A camera case tilts between the two arms of a yoke. On one side the motor sits inside the case, and its shaft must be held fast to the yoke so that the case turns round it. Your part makes that link and is also the journal for the case's bearing on that side.

From the arm's outer face, going inward along the tilt axis:
- the plastic arm, 20 mm thick, with a 15.4 mm hole;
- bearing, 15 × 24 × 5 mm, from 21 to 26 mm;
- tip of the motor's shaft at 22 mm. It is 6 mm thick, with a flat 2.5 mm from its axis;
- motor screw heads from 29.5 mm, 6.2 mm off the axis and beyond. They turn with the case.

The arm's outer face has two 2.8 mm pilot holes, 12.5 mm either side of the axis, on a line parallel to the flat. Peak torque 2 N m. Rain; 100 a year.

All the torque passes through a flat only 3.3 mm wide. With 7 mm of shaft engaged, 2 N m presses on the edge of that flat with roughly 310 MPa, beyond what 6061 aluminium stands. Hence 42CrMo4 steel, turned from bar. It rusts in the rain, and paint is too thick for the journal, 1 mm of which lies open between arm and bearing. So the part is zinc-plated all over, 5 µm thick, before its flange is painted. The journal then measures 14.97 mm and still slides.

The journal is turned to 14.96 mm, so it slides through the arm into the bearing and is bonded there. It ends 29 mm in, 0.5 mm short of the motor's screw heads.

A flange 34 mm across and 3 mm thick spreads the load on the plastic arm. Its two 3.9 mm holes take tapping screws 12.5 mm off the axis, where 2 N m is only 80 N on each.

The flatted hole is broached, and only its last 8 mm has that shape. From the outside a plain 9 mm bore leads down to it, which keeps the cut short and saves weight.

The flatted hole is broached 0.05 mm larger than the shaft, also at the flat. Fitted dry, it would let the case rock up to 1.8° either way, and rain would creep from the open bore along the shaft into the case. So the shaft is set in retaining compound over its whole 7 mm, which takes up the play and shuts the gap.

The model, in build123d:

```python
"""Tilt drive pivot."""

import math
from collections import namedtuple
from build123d import *

EDGE = 0.3  # broken edge of turned pieces
FIT = 0.05  # added to the flatted hole and to its flat's distance, so that it slides over the shaft
GLUE_GAP = 0.04
UP, DOWN = (0, 0, 1), (0, 0, -1)
ON_FACE = (Align.CENTER, Align.CENTER, Align.MIN)
Bearing = namedtuple("Bearing", "name bore od width inner")
TILT_BEARING = Bearing("6802", 15, 24, 5, 17.9)
GearMotor = namedtuple("GearMotor", "d length shaft keyed shaft_l boss boss_h pcd screws screw deep")
HEAD_MOTOR = GearMotor(25, 52, 6, False, 13, 11, 1.5, 17, 2, 2.5, 5)
HEAD_MOTOR_FLAT = 2.5  # from its shaft's axis
YOKE_W = 128
TILT_WALL_X = 29
PIVOT_FLANGE, PIVOT_FLANGE_T, PIVOT_PCD, PIVOT_BORE = 34, 3, 25, 9


def level(z, points=((0, 0),)):
    return [(x, y, z) for x, y in points]


def half_section(*corners):
    """Half the section of a turned piece from (diameter, z) corners. Outer corners are broken by EDGE, or by a third number."""
    spots = [Vector(c[0] / 2, c[1]) for c in corners]
    sense = sum(a.cross(b).Z for a, b in zip(spots, spots[1:] + spots[:1]))
    points = []
    for k, (spot, corner) in enumerate(zip(spots, corners)):
        back, on = (spots[k - 1] - spot).normalized(), (spots[(k + 1) % len(spots)] - spot).normalized()
        square_outer = on.cross(back).Z * sense > 0 and abs(back.dot(on)) < 0.01 and spot.X > 0
        size = corner[2] if len(corner) > 2 else EDGE * square_outer
        points += [spot + back * size, spot + on * size] if size else [spot]
    return Face(Wire.make_polygon([(p.X, 0, p.Y) for p in points]))


def outline(*corners):
    """A face from (x, y) corners, anticlockwise; a third number rounds that corner."""
    spots, runs = [Vector(*c[:2]) for c in corners], []
    for k, (spot, corner) in enumerate(zip(spots, corners)):
        back, on = (spots[k - 1] - spot).normalized(), (spots[(k + 1) % len(spots)] - spot).normalized()
        radius, half = sum(corner[2:]), math.acos(back.dot(on)) / 2
        leg = radius / math.tan(half)
        runs.append((spot + back * leg, spot + (back + on).normalized() * (radius / math.sin(half) - radius), spot + on * leg))
    edges = []
    for (start, middle, end), following in zip(runs, runs[1:] + runs[:1]):
        edges += [Edge.make_three_point_arc(start, middle, end)] if (end - start).length > 1e-6 else []
        edges += [Edge.make_line(end, following[0])] if (following[0] - end).length > 1e-6 else []
    return Face(Wire(edges))


def disc(r, x=0, y=0):
    return Pos(x, y) * Face(Wire.make_circle(r))


def panel(x0, x1, y0, y1, r):
    return outline((x0, y0, r), (x1, y0, r), (x1, y1, r), (x0, y1, r))


def slab(face, z0, z1, mode=Mode.ADD):
    """Extrudes a face that lies on XY from z0 to z1."""
    extrude(Pos(0, 0, z0) * face, amount=z1 - z0, dir=UP, mode=mode)


def holes(d, depth, points, along=DOWN, lead_in=0):
    with Locations(*[Plane(point, z_dir=along) for point in points]):
        Cylinder(d / 2, depth, align=ON_FACE, mode=Mode.SUBTRACT)
        if lead_in:
            Cone(d / 2 + lead_in, d / 2, lead_in, align=ON_FACE, mode=Mode.SUBTRACT)


def bonded(b):
    """The sizes of a bearing's shaft and seat, where its ring slides in and is held by a retaining compound."""
    return b._replace(bore=b.bore - GLUE_GAP, od=b.od + GLUE_GAP)


def flatted_hole(d, flat, z0, z1):
    """A round hole with one flat on -x, so far from its middle."""
    slab(disc(d / 2) & panel(-flat, d, -d, d, 0), z0, z1, Mode.SUBTRACT)


def tilt_pivot_body(end):
    """A flanged stub that passes through a yoke's arm into the camera's bearing; the flange's seat lies on z = 0, and the stub runs inward along -z."""
    revolve(half_section((0, PIVOT_FLANGE_T), (PIVOT_FLANGE, PIVOT_FLANGE_T, 1), (PIVOT_FLANGE, 0), (bonded(TILT_BEARING).bore, 0), (bonded(TILT_BEARING).bore, end), (0, end)))
    holes(3.9, PIVOT_FLANGE_T, [(0, y * PIVOT_PCD / 2, PIVOT_FLANGE_T) for y in (-1, 1)])


DRIVE_PIVOT_END = TILT_WALL_X + 6 - YOKE_W / 2

with BuildPart() as pivot:  # zinc-plated all over, then painted on its flange only
    tilt_pivot_body(DRIVE_PIVOT_END)
    holes(PIVOT_BORE, PIVOT_FLANGE_T - DRIVE_PIVOT_END - 8, level(PIVOT_FLANGE_T))
    flatted_hole(HEAD_MOTOR.shaft + FIT, HEAD_MOTOR_FLAT + FIT, DRIVE_PIVOT_END, DRIVE_PIVOT_END + 8)  # retaining compound takes up its play on the shaft

result = pivot.part
```
